This part bolts a small servo motor to its machine and holds the fixed shaft bearing. Measure z rearward from the mounting face.

- Machine: 100 mm square, four 9 mm holes on a 115 circle, pilot 95 j6, 3 high.
- Motor housing: its face is at z = 12, with a 77.5 bore, M5 threads 13.5 deep at (±28.5, ±44), and a 3 mm dowel at (44, -28.5) standing 4 proud.
- Bearing 20 x 47 x 14 from z = 11. A plate behind it clamps its outer ring, with four M3 screws on radius 28, on the diagonals. A retaining ring on the shaft, about 27 across its eyes, lies before it from z = 9.8 and goes on from the front, ahead of the seal.
- Shaft seal 20 x 35 x 7, fitted from the front. The shaft's shoulder lies at z = 0, and hubs may sit against it.

The bearing brings 550 N radially and up to 215 N forward. The joint to the housing must keep out water at 1 m depth. The winding starts behind z = 26. 3000 a year.

The seats need sound metal, and thick hub meets thin web, so I gravity cast it in A356 and turn the fits.

The bearing's forward thrust lands on a shoulder at z = 11. The hub ends at 24.85, so the ring stands 0.15 proud and the plate grips it, not the hub. The hub is 55 across, leaving 4 mm round the bearing, and grows four lobes for the M3 threads.

A spigot 7 long enters the housing with 0.05 play. Its groove squeezes a 1.5 O-ring to 1.15. The M5 heads must stay below the mounting face: their seats are 7 deep, which leaves 2 above a 5 mm head and 5 of flange under it. The notches round them stay just outside the pilot.

The nose round the seal is faced 1.5 behind the mounting face, so a hub against the shaft's shoulder runs clear. Pockets between four ribs core out the front, down to a 5 mm web. The dowel gets a 3.3 hole.

CAD program (build123d, mm):

```python
"""Front flange."""

from functools import cache
from math import cos, dist, radians, sin, tan
from build123d import *

FLANGE, FLANGE_T, FLANGE_R, FLANGE_DRAFT = 100, 12, 9, 1
BOLT_CIRCLE, BOLT_HOLE = 115, 9
PILOT_D, PILOT_H = 95, 3  # j6
NOTCH_W, NOTCH_DEPTH, NOTCH_SHIFT = 12, 7, 1.4  # room for the heads of the front screws
SPOT_FACE_D = 9.5  # their seats
RECESS_D, RECESS_FLOOR = 87, 7  # cored front face
NOSE_D, NOSE_AT = 46, 1.5  # faced behind the shaft's shoulder, so that a hub drawn against the shoulder runs clear
RIBS, RIB_T, RIB_TOP = 4, 4, 2
FRONT_HUB_D, LOBE_W, LOBE_R = 55, 9, 28  # the hub has four lobes for the screws of the bearing plate
LOBE_ANGLES = range(45, 360, 90)
SEAL_D = 35
SEAL_W = 7
SEAL_STOP_D = 31
SEAL_FLOOR = NOSE_AT + SEAL_W + 0.3
STOCK, CORE_DRAFT, CAST_R = 1, 3, 1.5  # machining stock, draft of short cores, inside radius of the castings
LEAD = 0.5  # lead-in chamfer
SCREW_NEAR, SCREW_FAR = 28.5, 44
UPRIGHT = [(i * SCREW_NEAR, j * SCREW_FAR) for i, j in ((1, 1), (-1, 1), (-1, -1), (1, -1))]  # M5 screws into the motor housing
LYING = [(i * SCREW_FAR, j * SCREW_NEAR) for i, j in ((1, 1), (-1, 1), (-1, -1), (1, -1))]  # the dowel takes the last of these places
PITCH = {2.5: 0.45, 3: 0.5, 4: 0.7, 5: 0.8}
M5_CLEAR = 5.5
M3_THREAD, M3_DRILL = 7.5, 9.5
DRILL_POINT = 140
FRONT_BORE = 77.5
SPIGOT_L, SPIGOT_PLAY, SPIGOT_WALL = 7, 0.05, 3.75
GROOVE_DEPTH = 1.15
GROOVE_W = 2
GROOVE_FROM = 2
DOWEL_CLEAR = 3.3
DOWEL_DRILL = 5
FRONT_DOWEL = LYING[3]
FRONT_BEARING = (20, 28.6, 47, 14)
FRONT_BEARING_AT = 11
FRONT_BEARING_END = FRONT_BEARING_AT + FRONT_BEARING[3]
CLAMP_PINCH = 0.15
RELIEF_D = 41
FRONT_HUB_END = FRONT_BEARING_END - CLAMP_PINCH


def polar(r, angle):
    return r * cos(radians(angle)), r * sin(radians(angle))


def rounded(corners):
    """A polygon of (x, y) or (x, y, radius) corners."""
    with BuildSketch() as sketch:
        Polygon(*[c[:2] for c in corners], align=None)
        for radius in sorted({c[2] for c in corners if len(c) > 2}):
            spots = [c[:2] for c in corners if c[2:] == (radius,)]
            fillet([v for v in sketch.vertices() if any(dist(s, (v.X, v.Y)) < 1e-6 for s in spots)], radius)
    return sketch.sketch


def turned(profile):
    """A profile of (radius, z) or (radius, z, fillet) corners, turned about z."""
    section = rounded(profile)
    with BuildPart() as part:
        with BuildSketch(Plane.XZ):
            add(section)
        revolve(axis=Axis.Z)
    return part.part


def drafted(sketch, start, end, angle, floor_r=0.0):
    """A sketch drawn from z = start to z = end, narrowing by the draft angle, with its far edge rounded."""
    with BuildPart() as part:
        pull = Plane((0, 0, start), z_dir=(0, 0, end - start))
        for face in sketch.faces():
            with BuildPart():
                prism = extrude(face.moved(Pos(0, 0, start)), amount=abs(end - start), dir=pull.z_dir)
                draft(prism.faces().filter_by(Plane.XY, reverse=True), pull, angle)
        if floor_r:
            fillet(part.edges().group_by(Axis.Z)[-1 if end > start else 0], floor_r)
    return part.part


def point_of(d):
    return d / 2 / tan(radians(DRILL_POINT / 2))


def drilled(d, depth):
    """A blind hole from z = 0 toward -z."""
    return turned([(0, 0), (0, -depth - point_of(d)), (d / 2, -depth), (d / 2, 0)])


def tapped(d, thread, depth):
    """A blind tapped hole from z = 0 toward -z."""
    core = d - PITCH[d]
    return turned([(0, 0), (0, -depth - point_of(core)), (core / 2, -depth), (core / 2, -thread), (d / 2, -thread), (d / 2, 0)])


def spigot_profile(bore, face, way):
    """From a joint face along a spigot with its O-ring groove, to the lead-in at its end."""
    r, floor = (bore - SPIGOT_PLAY) / 2, bore / 2 - GROOVE_DEPTH
    steps = [(r, 0), (r, GROOVE_FROM), (floor, GROOVE_FROM), (floor, GROOVE_FROM + GROOVE_W), (r, GROOVE_FROM + GROOVE_W),
             (r, SPIGOT_L - LEAD), (r - LEAD, SPIGOT_L)]
    return [(x, face + way * z) for x, z in steps]


def slope(depth, draft=CORE_DRAFT):
    return depth * tan(radians(draft))


@cache
def front_flange_casting():
    back, front, spigot_end, hub_end = FLANGE_T + STOCK, -PILOT_H - STOCK, FLANGE_T + SPIGOT_L + STOCK, FRONT_HUB_END + STOCK
    spigot, inner, hub, seat = FRONT_BORE / 2 + STOCK, FRONT_BORE / 2 - SPIGOT_WALL, FRONT_HUB_D / 2, FRONT_BEARING[2] / 2 - STOCK
    with BuildSketch() as plate:
        RectangleRounded(FLANGE, FLANGE, FLANGE_R)
    with BuildSketch() as pockets:
        Circle(RECESS_D / 2 - CAST_R)
        Circle(NOSE_D / 2 + CAST_R, mode=Mode.SUBTRACT)
        with PolarLocations(0, RIBS // 2, angular_range=180):
            Rectangle(FLANGE, RIB_T, mode=Mode.SUBTRACT)
        fillet(pockets.vertices(), 3 * CAST_R)
    with BuildSketch() as notches:
        with Locations(*[(x, y + (NOTCH_SHIFT + NOTCH_W / 2) * (1 if y > 0 else -1)) for x, y in UPRIGHT]):
            SlotOverall(2 * NOTCH_W, NOTCH_W, rotation=90)
    with BuildSketch() as cores:
        with PolarLocations(BOLT_CIRCLE / 2, 4, 45):
            Circle(BOLT_HOLE / 2 - STOCK)
    with BuildSketch() as lobes:
        with PolarLocations(LOBE_R - LOBE_W / 2, len(LOBE_ANGLES), LOBE_ANGLES[0]):
            SlotOverall(2 * LOBE_W, LOBE_W)
    with BuildPart() as casting:
        add(drafted(plate.sketch, back, -STOCK, FLANGE_DRAFT))
        add(turned([(0, -STOCK), (0, front), (PILOT_D / 2 + STOCK - 0.2, front), (PILOT_D / 2 + STOCK - 0.1, -STOCK)]))
        add(drafted(notches.sketch, front, NOTCH_DEPTH - STOCK, FLANGE_DRAFT), mode=Mode.SUBTRACT)
        add(turned([(0, back), (spigot + slope(SPIGOT_L, 2), back), (spigot, spigot_end), (0, spigot_end)]))
        # the hollow between spigot and hub, and the hub
        add(turned([(0, FLANGE_T), (inner - slope(SPIGOT_L), FLANGE_T, CAST_R), (inner, spigot_end), (0, spigot_end)]), mode=Mode.SUBTRACT)
        add(turned([(0, FLANGE_T - 1), (hub + 3, FLANGE_T - 1), (hub + 3, FLANGE_T), (hub + slope(hub_end - FLANGE_T, 2), FLANGE_T, CAST_R), (hub, hub_end), (0, hub_end)]))
        add(drafted(lobes.sketch, FLANGE_T, hub_end, 2))
        # the front face is sunk between pilot and nose, and cored out between the ribs
        add(turned([(0, front), (RECESS_D / 2 + 0.4, front), (RECESS_D / 2 + 0.1, RIB_TOP, 0.8), (NOSE_D / 2 - 0.1, RIB_TOP, 0.8), (NOSE_D / 2 - 0.2, NOSE_AT - STOCK), (0, NOSE_AT - STOCK)]), mode=Mode.SUBTRACT)
        add(drafted(pockets.sketch, RIB_TOP, RECESS_FLOOR, CORE_DRAFT, CAST_R), mode=Mode.SUBTRACT)
        add(drafted(cores.sketch, -STOCK, back, 2), mode=Mode.SUBTRACT)
        add(turned([(0, -STOCK), (SEAL_D / 2 - STOCK, -STOCK), (SEAL_D / 2 - STOCK - slope(SEAL_FLOOR), SEAL_FLOOR - STOCK, 1), (SEAL_STOP_D / 2 - STOCK - 0.1, SEAL_FLOOR - STOCK),
                    (SEAL_STOP_D / 2 - STOCK - 0.3, FRONT_BEARING_AT + STOCK), (seat - slope(hub_end - FRONT_BEARING_AT, 2), FRONT_BEARING_AT + STOCK, CAST_R), (seat, hub_end), (0, hub_end)]), mode=Mode.SUBTRACT)
    return casting.part


def flange_bore_profile():
    """Hub end, bearing seat, relief for the bearing's seal, seat of the shaft seal, face of the nose."""
    seat = FRONT_BEARING[2] / 2
    return [(seat + LEAD, FRONT_HUB_END), (seat, FRONT_HUB_END - LEAD), (seat, FRONT_BEARING_AT), (RELIEF_D / 2, FRONT_BEARING_AT), (RELIEF_D / 2 - LEAD, FRONT_BEARING_AT - LEAD),
            (SEAL_STOP_D / 2, FRONT_BEARING_AT - LEAD), (SEAL_STOP_D / 2, SEAL_FLOOR), (SEAL_D / 2, SEAL_FLOOR), (SEAL_D / 2, NOSE_AT + 2 * LEAD), (SEAL_D / 2 + LEAD, NOSE_AT),
            (NOSE_D / 2 + 1, NOSE_AT)]


CLAMP_SCREWS = [polar(LOBE_R, a) for a in LOBE_ANGLES]

far, inner = FLANGE, FRONT_BORE / 2 - SPIGOT_WALL - 2
dowel, thread = drilled(DOWEL_CLEAR, DOWEL_DRILL), tapped(3, M3_THREAD, M3_DRILL)
with BuildPart() as flange:
    add(front_flange_casting())
    add(turned([(far, FLANGE_T), *spigot_profile(FRONT_BORE, FLANGE_T, 1), (inner, FLANGE_T + SPIGOT_L), (inner, far), (far, far)]), mode=Mode.SUBTRACT)
    add(turned([(far, 0), (PILOT_D / 2, 0), (PILOT_D / 2, LEAD - PILOT_H), (PILOT_D / 2 - LEAD, -PILOT_H), (inner, -PILOT_H), (inner, -far), (far, -far)]), mode=Mode.SUBTRACT)
    add(turned([(0, far), (inner, far), (inner, FRONT_HUB_END), *flange_bore_profile(), (NOSE_D / 2 + 1, -far), (0, -far)]), mode=Mode.SUBTRACT)
    with PolarLocations(BOLT_CIRCLE / 2, 4, 45):
        Hole(BOLT_HOLE / 2)
    with Locations(*[Location((x, y, 0), (180, 0, 0)) for x, y in UPRIGHT]):
        CounterBoreHole(M5_CLEAR / 2, SPOT_FACE_D / 2, NOTCH_DEPTH, FLANGE_T)
    with Locations((*FRONT_DOWEL, FLANGE_T)):
        add(dowel, mode=Mode.SUBTRACT)
    with Locations(*[(x, y, FRONT_HUB_END) for x, y in CLAMP_SCREWS]):
        add(thread, mode=Mode.SUBTRACT)

result = flange.part
```
